Ten robots a year need a lid over the rear of the hull's centre bay, which also serves as the base for radio and antenna tower.

Positions are from the middle of the hull, x forward:
- The bay's walls are 108 mm over their outsides. The lid beds on their edges in sealant, and fills x = -238 to -80 between two neighbouring 2 mm sheets, flush with them.
- M4 threads in the hull at x = -231.5 and -86.5, y = ±39.
- Tower: a hollow plastic housing with four screw bosses for 3.5 mm tapping screws at x = -196, y = ±31 and x = -168, y = ±23. Its foot is 80 mm across, centred at x = -210, with a hood 58 mm wide that runs forward to x = -102. At the rear it reaches 12 mm past the lid, over the next sheet. The bosses stand on the lid, so they can only be screwed from below. Later a plate 114 mm across, centred at x = -210, closes the tower's top.
- Radio, under the same housing: M3 threads in its base at x = -137, y = ±16.
- Four leads, 2 to 4 mm thick, pass into the hull inside the tower near x = -202.
- Rain and mud fall on it.

Tower and radio can only be screwed from below, so the lid has to be a unit that is fitted out on the bench and then set on the hull. That asks for a plain flat sheet with no flanges in the way.

It is 2 mm 5052, flush with its neighbours, 157.6 x 108 mm. That leaves 0.2 mm at each end for the seam, which the sealant fills. At ten a year every hole is cut by laser in the same pass as the outline, and the sheet is then black anodised.

Four 4.5 mm holes near the corners hold it to the hull from above, outside the tower. The tower's top plate overhangs two of them, so it goes on last. With it off, four screws free deck, radio and tower together. The tower's screws pass 4 mm holes and the radio's 3.4 mm.

The leads share one 22 mm hole, lined with a rubber grommet against the sheet's edge. It lies inside the tower, so no rain falls on it. But the tower's foot is not sealed: water that runs along the lid can creep under it and, when the robot tilts, over the grommet's 2 mm lip into the hull. So the grommet's 16 mm bore must be packed with non-setting sealant once the leads are through.

CAD program (CadQuery, mm):

```python
"""Rear deck."""

import cadquery as cq

CLEAR = {2.5: 2.9, 3: 3.4, 4: 4.5, 5: 5.5, 6: 6.6}
WALL = 3
SHEET = 2
BAY = 51
WALL_OUT = BAY + WALL
SEAM = 0.2
MID_TIE_X = 80
END_TIE_X = 238
TIE_HOLE_X = 6.5
TIE_HOLE_Y = 39
GROMMET, GROMMET_X = (16, 22, 27), -202  # bore, hole and lips
TURRET_X = -210
PEDESTAL_BOSSES = ((14, 31), (42, 23))
RADIO_X = -137
RADIO_HOLES = 32


def moved(spots, x=0, y=0):
    return [(u + x, v + y) for u, v in spots]


DECK_SPOTS = [(x, k * TIE_HOLE_Y) for x in (END_TIE_X - TIE_HOLE_X, MID_TIE_X + TIE_HOLE_X) for k in (1, -1)]
BOSS_SPOTS = [(x, k * y) for x, y in PEDESTAL_BOSSES for k in (1, -1)]
RADIO_SPOTS = [(0, k * RADIO_HOLES / 2) for k in (1, -1)]


def lid(start, end):
    """The outline of a sheet that closes the centre bay from tie to tie."""
    return (
        cq.Sketch()
        .push([((start + end) / 2, 0)])
        .rect(end - start - 2 * SEAM, 2 * WALL_OUT)
        .reset()
        .vertices()
        .fillet(1)
    )


deck = (
    cq.Workplane("XY")
    .placeSketch(lid(-END_TIE_X, -MID_TIE_X))
    .extrude(SHEET)
    .faces(">Z")
    .workplane(origin=(0, 0, 0))
    .pushPoints([(-x, y) for x, y in DECK_SPOTS])
    .hole(CLEAR[4])
    .pushPoints(moved(BOSS_SPOTS, TURRET_X))
    .hole(4)
    .pushPoints(moved(RADIO_SPOTS, RADIO_X))
    .hole(CLEAR[3])
    .pushPoints([(GROMMET_X, 0)])
    .hole(GROMMET[1])
)

result = deck
```
